We need a lid for a ring-shaped housing with 35 mL of oil and six loose 19 mm balls. It is filled after closing, so oil needs a way in and air a way out.

Heights are from the housing's foot. The housing offers an M35 x 1.5 thread from 17.5 mm up, a 36 mm bore from 27 mm, a flat floor at 34 mm and a 95 mm bore that ends at 57.9 mm. The balls stand on that floor against the 95 mm bore. A 27.97 mm hub passes through.

You are clamped with 10 kN on a face at 42 mm, either by a 32 mm hexagon nut that needs a socket round it, or by a hub shoulder that is 47 mm across there and 62 mm at 60 mm. A handle sweeps past at 62 mm. No leaks at 4,750 rpm, -10 to 40 °C. 4,000 a year.

Two joints with the housing need sealing, one each side of the race. Each spigot has a groove that leaves 1.2 mm for a 1.5 mm O-ring, a 20% squeeze, and fits its bore with 0.03 mm a side.

The clamp load goes through a narrow shoulder on the housing's floor, about 37 to 40 mm across: 10,000 / 193 = 52 MPa. That is easy for 303 stainless, which turns well from bar.

The middle is sunk to the clamping face at 42 mm. The recess is 49 mm across at its floor and opens to 64 mm, so it takes either a socket or the hub's conical foot.

Two M3 ports stand at 22 mm radius, outside the nut's corners at 18.5 mm. They open into a 1.5 mm gap that leads to the race's floor, so the unit is filled on edge: one takes oil while the other vents above it. Each is then closed with an M3 x 5 set screw on thread sealant, sunk 0.5 mm below the clamping face. The underside stops at 53.5 mm over the balls, which leaves them 0.5 mm of height to roll in.

The part in FreeCAD (millimetres):

```python
"""Balancer lid."""

import math

import FreeCAD as App
import Part
from FreeCAD import Vector

BAL_R = 50
BAL_H = 60
BAL_BORE = 28
RECESS_R, RECESS_FLOOR_R, RECESS_Z = 32, 24.5, 42
RACE_R = 47.5
RACE_Z = 34
SPIGOT_R, SPIGOT_L, LID_Z, LID_PLAY, LID_SEAT_R = 18, 6, 53.5, 0.03, 20
LID_THREAD = 35
LID_THREAD_L = 6
LID_RELIEF_R = 16.4
LID_RELIEF_W = 3
PLUG_D = 3
PORT_R = 22
PORT_Z = RACE_Z + 1.5
SPIGOT_Z = RACE_Z - SPIGOT_L
LID_END = SPIGOT_Z - LID_RELIEF_W - LID_THREAD_L
GLAND_W = 2
GLAND_DEPTH = 1.2
SEAM_Z = BAL_H - 2
GLANDS = [(RACE_R, LID_Z + 2.3), (SPIGOT_R, RACE_Z - SPIGOT_L / 2)]
LID_UNDERSIDE = [(LID_THREAD / 2 - 1, LID_END), (LID_THREAD / 2, LID_END + 1), (LID_THREAD / 2, SPIGOT_Z), (SPIGOT_R - LID_PLAY, SPIGOT_Z + 0.8),
                 (SPIGOT_R - LID_PLAY, RACE_Z), (LID_SEAT_R, RACE_Z), (LID_SEAT_R, PORT_Z), (RECESS_FLOOR_R + 2, PORT_Z, 0.5),
                 (RECESS_FLOOR_R + 2, RECESS_Z), (31.2, LID_Z, 1), (RACE_R - LID_PLAY, LID_Z, 0.5), (RACE_R - LID_PLAY, SEAM_Z), (BAL_R, SEAM_Z)]
LID_TOP = [(BAL_R, BAL_H, 1.8), (RECESS_R, BAL_H, 1), (RECESS_FLOOR_R, RECESS_Z, 1), (BAL_BORE / 2, RECESS_Z), (BAL_BORE / 2, LID_END)]


def outline(corners):
    """The face inside an outline, with its corners rounded."""
    points = [Vector(c[0], 0, c[1]) for c in corners]
    edges = []
    starts, ends = [], []
    for i, corner in enumerate(corners):
        p = points[i]
        if len(corner) == 3:
            radius = corner[2]
            u = (points[i - 1] - p).normalize()
            v = (points[(i + 1) % len(points)] - p).normalize()
            half = u.getAngle(v) / 2
            setback = radius / math.tan(half)
            middle = p + (u + v).normalize() * (radius / math.sin(half) - radius)
            starts.append(p + u * setback)
            ends.append(p + v * setback)
            edges.append([Part.Arc(starts[i], middle, ends[i]).toShape()])
        else:
            starts.append(p)
            ends.append(p)
            edges.append([])
    for i in range(len(points)):
        edges[i].append(Part.LineSegment(ends[i], starts[(i + 1) % len(points)]).toShape())
    return Part.Face(Part.Wire([e for group in edges for e in group]))


def rectangle(x, z, length, height):
    """A rectangle in the XZ plane, from its low corner."""
    return outline([(x, z), (x + length, z), (x + length, z + height), (x, z + height)])


def port_places(z):
    return [Vector(0, side * PORT_R, z) for side in (1, -1)]


grooves = [rectangle(x - GLAND_DEPTH, z - GLAND_W / 2, 2 * GLAND_DEPTH, GLAND_W) for x, z in GLANDS]
grooves.append(rectangle(LID_RELIEF_R, SPIGOT_Z - LID_RELIEF_W, 2, LID_RELIEF_W))
profile = outline(LID_UNDERSIDE + LID_TOP).cut(grooves).Faces[0]
lid = profile.revolve(Vector(0, 0, 0), Vector(0, 0, 1), 360)
lid = lid.cut([Part.makeCylinder(PLUG_D / 2, BAL_H, place) for place in port_places(0)])

result = lid
Part.show(result)
```
